A lift carriage in a laboratory instrument runs on two upright rods, 272 mm apart. This bearing holds the carriage square and fixes its position; the guide on the second rod only keeps it from turning, and leaves it free to grow with heat.

- Rod: stainless steel, 11.96 mm in diameter. A 16 mm shoulder and, 75 mm above it, a clip 18.5 mm across are the lift's end stops.
- Stroke between the stops: 40 mm.
- Carriage: aluminium, 10 mm thick, with a 16 mm through hole. Its top face is to meet the clip.
- Loads: up to 450 N against the upper stop, 30 N sideways when the carriage is serviced.
- A dozen slow strokes a day. The carriage gets warm.

We need 500 a year.

The stops leave 75 - 40 = 35 mm for the bearing's length, and I use all of it, because length is what keeps the carriage square. With a 12 mm bore the play is 0.04 mm. Over 35 mm that lets the carriage tip by 0.04 x 272 / 35 = 0.3 mm at the other rod. A bearing only as long as the carriage is thick would allow 1.1 mm.

The upper 10 mm is turned to 15.96 mm and bonded into the carriage's hole, flush with its top. The remaining 25 mm hangs below at 20 mm diameter. Its shoulder carries the carriage when the lift rests on the lower stop. At the top, the 18.5 mm clip overlaps the carriage as well as the bush.

CuSn12 bronze runs well on stainless steel at this slow duty. Bore and seat are cut in one chucking, so that they share an axis. Both ends have 0.5 mm outside chamfers.

The part in OpenSCAD (millimetres):

```openscad
// Bush.

$fn = 96;

SLAB = 10;
ROD_D = 12;
BUSH_L = 35;
BUSH_SEAT = 16;
BUSH_STEPS = [[20, BUSH_L - SLAB], [BUSH_SEAT - 0.04, SLAB]];  // (diameter, length) pairs
CHAMFER = 0.5;

// A bored round piece with two steps that stands on z = 0, chamfered at both end rims.
module turned(steps, bore, chamfer_by) {
    r1 = steps[0][0] / 2;
    r2 = steps[1][0] / 2;
    shoulder = steps[0][1];
    top = shoulder + steps[1][1];

    rotate_extrude()
        polygon([
            [bore / 2, 0],
            [r1 - chamfer_by, 0],
            [r1, chamfer_by],
            [r1, shoulder],
            [r2, shoulder],
            [r2, top - chamfer_by],
            [r2 - chamfer_by, top],
            [bore / 2, top]
        ]);
}

turned(BUSH_STEPS, bore = ROD_D, chamfer_by = CHAMFER);
```
